A door of 0.8 mm steel is pulled shut by a single lock near its right edge. The lock pulls with 45 N at one point, and the door must not dish, or its seal goes slack. Design the piece inside the door that carries this pull out to the seal.

From the lock's axis: the seal's inner edge runs vertically 33.5 mm to the right. The lock passes through as an M22 thread with two flats 19.9 apart, lying above and below the axis. A nut, 27 across flats, clamps from inside. The door's own hole keeps the lock from turning. To the left, above and below there is free room.

The door is welded and coated before the lock goes in. Outdoor use, 4,000 a year.

A flat plate of 1.5 mm DC01 is enough: bending stiffness goes with thickness cubed, so it is (1.5/0.8)³ = 6.6 times as stiff as the door sheet under it. It is spot welded on and coated with the door.

The outline follows the load. On the left it is 34 mm wide, just enough to seat the nut, which measures 31.2 mm over its corners. It widens to 73 mm on the right (80 mm before the corners are rounded) and ends in a straight edge of 61 mm, 32.5 mm from the axis and 1 mm short of the seal. The pull so reaches a good length of the seal instead of one spot.

The hole repeats the lock's section with 0.6 mm of play. The door's hole locates the lock, and the plate may sit slightly off after welding without blocking it. Laser cutting gives outline and hole in one pass, and the corners have 6 mm radii.

The model, in build123d:

```python
"""Lock plate. Carries the cam's pull from the lock out to the gasket, so that the door does not dish."""

from build123d import *

LOCK_THREAD = 22
LOCK_FLATS = 19.9
LOCK_PLAY = 0.3
BEZEL = 28
LOCK_PLATE, LOCK_PLATE_REACH, LOCK_PLATE_WIDTHS = 1.5, 32.5, (34, 80)
CUT = Mode.SUBTRACT


def lock_section(play=0):
    """The lock's thread with its two flats."""
    with BuildSketch() as section:
        Circle((LOCK_THREAD + play) / 2)
        Rectangle(BEZEL, LOCK_FLATS + play, mode=Mode.INTERSECT)
    return section.sketch


narrow, wide = (width / 2 for width in LOCK_PLATE_WIDTHS)
with BuildPart() as plate:
    with BuildSketch() as outline:
        Polygon((-narrow, -narrow), (LOCK_PLATE_REACH, -wide), (LOCK_PLATE_REACH, wide), (-narrow, narrow), align=None)
        fillet(outline.vertices(), 6)
        add(lock_section(2 * LOCK_PLAY), mode=CUT)
    extrude(amount=LOCK_PLATE)

result = plate.part
```
